Design the hollow motor shaft of a robot joint. It links a frameless motor to a reducer's input and carries brake and encoder. Peak torque is 3.2 N m, speed 1,600 rpm, and 400 are needed a year.

Distances run rearward from the end face of the reducer's input.
- Reducer input: Ø42 outside, with three 2 mm radial holes at 120°, 3.25 mm ahead of the datum. The reducer's case begins at −7.5.
- Magnet ring: bore 51, from 2 to 29, bonded.
- Ball bearing 30 × 42 × 7: from 33 to 40. The housing's passage behind it is Ø32.
- Brake disc: bore 29 with two flats 27.05 apart, from 42.3 to 56.5; it must float axially.
- Encoder ring: bore 29, from 56.7 to 61.7, held by a set screw. A circuit board stands at 63.
- Inside, a Ø17 tube turns slowly in a 17 × 23 × 4 bearing, from 27 to 31.

The joint must come apart for a new brake.

Nearly every diameter here belongs to a neighbour, so the work is in joining them on one axis. Turning does that from bar, and the whole shaft is 68.2 mm long.

The front is a Ø54 head with a socket 6.5 mm deep over the reducer's input. Three radial M3 threads take dog-point screws that stand in its holes. At 3.2 N m each dog carries 3.2 / 0.021 / 3 = 51 N, and the joint comes apart again.

Behind it follow a Ø50.95 seat, which leaves 0.05 mm for adhesive, and a 30.01 mm journal for a light press. The tail is Ø28.95 with two flats 27 mm apart. They drive the brake disc while it slides, and give the encoder's set screw a flat to bear on.

The bore is 19 mm at the rear, 1 mm clear of the slow tube all round, with a pocket for its thin bearing. Aluminium 7075-T6 keeps inertia low and is harder than 6061 where disc and screws bear.

CAD program (OpenSCAD, mm):

```openscad
// Rotor shaft 25. z = 0 is the seat of the reducer's flange, and the rear looks down: the end face of the reducer's input, from which the brief measures, is at z = -35.

$fn = 96;
eps = 0.01;

PILOT_PLAY = 0.03;
BOND_GAP = 0.05;
JOURNAL_PRESS = 0.01;
LEAD_IN = 0.5;
EDGE = 0.3;

// Rear
journal = 30;
tube = 17;
brake_long = 14;

// Gear
gear_depth = 27.5;
gear_stub = 42;

// Motor
motor_stack = 23;
motor_ends = 5.5;
motor_bore = 51;

BEARING_WIDE = 7;
END_WALL = 8;
// the reducers are ordered with this input end, and with dowel holes in case and output
STUB_LONG = 7.5;
SOCKET_DEEP = 6.5;
SET_SCREW = 3;
SET_LONG = 4;
FLAT_DEEP = 1;
PRELOAD_ROOM = 1;
TUBE_RACE = 6;
TUBE_WIDE = 4;
POST_LOW = 7;
RING_GAP = 1.3;

// Heights in a drive, from the reducer's input end to the rear.
stub = -gear_depth - STUB_LONG;
rotor = stub - 2;
iron = stub - 4;
iron_end = iron - motor_stack;
wall = iron_end - motor_ends - 1.5;
brake = wall - END_WALL;
brake_end = brake - brake_long;
board = brake_end - POST_LOW;
bearing = wall - BEARING_WIDE + PRELOAD_ROOM;
tube_bearing = wall + 3;

socket_d = max(gear_stub + 2 * SET_LONG, motor_bore + 3);

// From the axis to the two flats that drive the brake's disc and the motor's encoder ring.
flat_at = (journal - 1) / 2 - FLAT_DEEP;

// The face to revolve about z; points are radius and z.
module rotor_shaft_profile() {
    mouth = stub + SOCKET_DEEP;
    end = board + RING_GAP;
    seat_r = (motor_bore - BOND_GAP) / 2;
    seat_end = iron_end - 2;
    tail_r = (journal - 1 - BOND_GAP) / 2;
    journal_r = (journal + JOURNAL_PRESS) / 2;
    shoulder_r = (journal + 3) / 2;
    shoulder = bearing + BEARING_WIDE;
    tube_r = (tube + 2) / 2;
    race_r = (tube + TUBE_RACE + PILOT_PLAY) / 2;
    race_end = tube_bearing + TUBE_WIDE;

    polygon([
        // socket
        [gear_stub / 2, mouth - LEAD_IN],
        [gear_stub / 2 + LEAD_IN, mouth],
        [socket_d / 2 - EDGE, mouth],
        [socket_d / 2, mouth - EDGE],
        [socket_d / 2, rotor],
        // rotor seat
        [seat_r, rotor],
        [seat_r, seat_end + LEAD_IN],
        [seat_r - LEAD_IN, seat_end],
        // bearing shoulder and journal
        [shoulder_r, seat_end],
        [shoulder_r, shoulder],
        [journal_r, shoulder],
        [journal_r, brake + 0.9],
        // tail
        [tail_r, brake],
        [tail_r, end + LEAD_IN],
        [tail_r - LEAD_IN, end],
        // bore
        [tube_r + EDGE, end],
        [tube_r, end + EDGE],
        [tube_r, tube_bearing],
        [race_r, tube_bearing],
        [race_r, race_end],
        [race_r + 0.5, race_end + 1],
        [race_r + 0.5, stub - EDGE],
        [race_r + 0.5 + EDGE, stub],
        [gear_stub / 2, stub]
    ]);
}

module set_screw_holes() {
    depth = (socket_d - gear_stub) / 2 + 1;
    for (a = [0, 120, 240])
        rotate([0, 0, a])
            translate([socket_d / 2 - depth, 0, stub + SOCKET_DEEP / 2])
                rotate([0, 90, 0])
                    cylinder(d = SET_SCREW, h = depth + eps);
}

module flats() {
    for (a = [0, 180])
        rotate([0, 0, a])
            translate([flat_at, -journal / 2, board])
                cube([journal, journal, brake - board]);
}

module rotor_shaft() {
    difference() {
        rotate_extrude() rotor_shaft_profile();
        set_screw_holes();
        flats();
    }
}

rotor_shaft();
```
